This panel closes the front of a serving robot's upper box and frames a recess with a camera, a button and USB ports. Twelve are needed a year. The workshop's printer holds 250 mm each way; it also has a sheet router.

Positions are from the middle of the panel's back, x sideways, y up.
- Box: flat face with a 252 mm square window. M4 threads at (±101, ±138.5) and (±138.5, ±101). For 4 mm dowels, a hole and a slot at (±60, 138.5), 6.5 mm deep.
- Recess unit, against the back: opening 228 x 57 mm, centred at (0, 89.5). M4 threads at (±101, -13) and (±101, -95). M3 screws come from behind at (±119.5, 89.5).
- Load: 50 N pressing the button at (-80, 92) inward.
- Room: 320 mm square, 20 mm forward of the box.
- Screw heads 3 mm high in the middle area must not stand proud. Hands touch all edges.

The screws round the window make the panel wider than the printer, so I rout it from 1/2 in PETG sheet, 298 mm square. A 12.7 mm rim surrounds a field sunk by 4.7 mm, which hides the 3 mm screw heads.

The field is 8 mm thick round the slot. Below it, the back is hollowed to a 4 mm skin, with solid lugs left at the four field screws so that they clamp on full thickness.

The button sits 105 mm above the upper field screws, and a 50 N push would lever the recess unit away from the panel. Two M3 inserts at the slot's ends hold it there. Their holes are 6 mm deep, which leaves 2 mm of unbroken face, and stand 3.5 mm from the slot.

Two blind 3.97 mm holes grip the dowels. The rim's outer edge is rounded to 4 mm and the slot's edge to 2 mm for hands.

The part in FreeCAD (millimetres):

```python
"""Chest panel."""

import FreeCAD as App
import Part
from FreeCAD import Vector

M4_CLEAR = 4.5
M3_INSERT = 4.0
DOWEL_TIGHT = 3.97
DOWEL_DEPTH = 7
CUTTER_CORNER = 7                            # inside corners of routed pockets
PANEL, PANEL_CORNER, RIM_HEIGHT, RIM_EDGE = 298, 26, 12.7, 4
FIELD, FIELD_CORNER, FIELD_HEIGHT, FIELD_EDGE = 254, 9, 8, 2
PANEL_HOLLOW = 242
FIELD_THICK = 4
RIM_SCREW, RIM_DOWEL = (101, 138.5), 60
CHEST_SLOT = (228, 57, 89.5)
SLOT_CORNER = 9
CHEST_FIELD_ROWS = (-13, -95)
BAY_EAR = 9
BAY_INSERT_DEPTH = 6


def four(x, y):
    return [(x, y), (-x, y), (-x, -y), (x, -y)]


def eight(near, far):
    return four(near, far) + four(far, near)


def field_screws(rows):
    return [(side * RIM_SCREW[0], row) for row in rows for side in (1, -1)]


RIM_DOWELS = four(RIM_DOWEL, RIM_SCREW[1])[:2]
BAY_SCREWS = [(side * ((CHEST_SLOT[0] + BAY_EAR) / 2 + 1), CHEST_SLOT[2]) for side in (1, -1)]


def round_corners(prism, radius):
    """Fillet all upright edges of a prism."""
    upright = [e for e in prism.Edges
               if abs(e.Vertexes[0].Z - e.Vertexes[-1].Z) > 0.01]
    return prism.makeFillet(radius, upright)


def block(wide, high, corner, z0, z1, y=0):
    """Rectangle with round corners, centred on (0, y), from z0 to z1."""
    box = Part.makeBox(wide, high, z1 - z0, Vector(-wide / 2, y - high / 2, z0))
    return round_corners(box, corner)


def holes(diameter, z0, z1, at):
    return [Part.makeCylinder(diameter / 2, z1 - z0, Vector(x, y, z0)) for x, y in at]


def edges_within(shape, z, wide, high, y=0):
    """Edges at this height inside a rectangle centred on (0, y)."""
    found = []
    for e in shape.Edges:
        c = e.CenterOfMass
        if (abs(c.z - z) < 0.01 and abs(c.x) < wide / 2 + 0.01
                and abs(c.y - y) < high / 2 + 0.01):
            found.append(e)
    return found


def rimmed_plate():
    """Raised rim, sunk field, and the holes for the box's eight screws and two dowels."""
    # routed from 1/2 in sheet, since it is wider than the printer
    plate = block(PANEL, PANEL, PANEL_CORNER, 0, RIM_HEIGHT)
    plate = plate.makeFillet(RIM_EDGE, edges_within(plate, RIM_HEIGHT, PANEL, PANEL))
    plate = plate.cut(block(FIELD, FIELD, FIELD_CORNER, FIELD_HEIGHT, RIM_HEIGHT))
    plate = plate.makeFillet(FIELD_EDGE, edges_within(plate, RIM_HEIGHT, FIELD, FIELD))
    return plate.cut(holes(M4_CLEAR, 0, RIM_HEIGHT, eight(*RIM_SCREW))
                     + holes(DOWEL_TIGHT, 0, DOWEL_DEPTH, RIM_DOWELS))


rows = CHEST_FIELD_ROWS
inserts = BAY_SCREWS

wide, high, rise = CHEST_SLOT
top, bottom = rise - high / 2 - 6, -PANEL_HOLLOW / 2

panel = rimmed_plate()
panel = panel.cut(block(wide, high, SLOT_CORNER, 0, FIELD_HEIGHT, rise))
panel = panel.makeFillet(FIELD_EDGE, edges_within(panel, FIELD_HEIGHT, wide, high, rise))

# the back is hollow but for a lug at each field screw
side = PANEL_HOLLOW / 2
lug = RIM_SCREW[0] - 8
right = [
    (lug, bottom),
    (lug, rows[1] + 8),
    (side, rows[1] + 8),
    (side, rows[0] - 8),
    (lug, rows[0] - 8),
    (lug, rows[0] + 8),
    (side, rows[0] + 8),
    (side, top),
]
outline = right + [(-x, y) for x, y in reversed(right)]
wire = Part.makePolygon([Vector(x, y, 0) for x, y in outline + outline[:1]])
hollow = Part.Face(wire).extrude(Vector(0, 0, FIELD_HEIGHT - FIELD_THICK))
panel = panel.cut(round_corners(hollow, CUTTER_CORNER))

panel = panel.cut(holes(M4_CLEAR, 0, FIELD_HEIGHT, field_screws(rows))
                  + holes(M3_INSERT, 0, BAY_INSERT_DEPTH, inserts))

result = panel
Part.show(result)
```
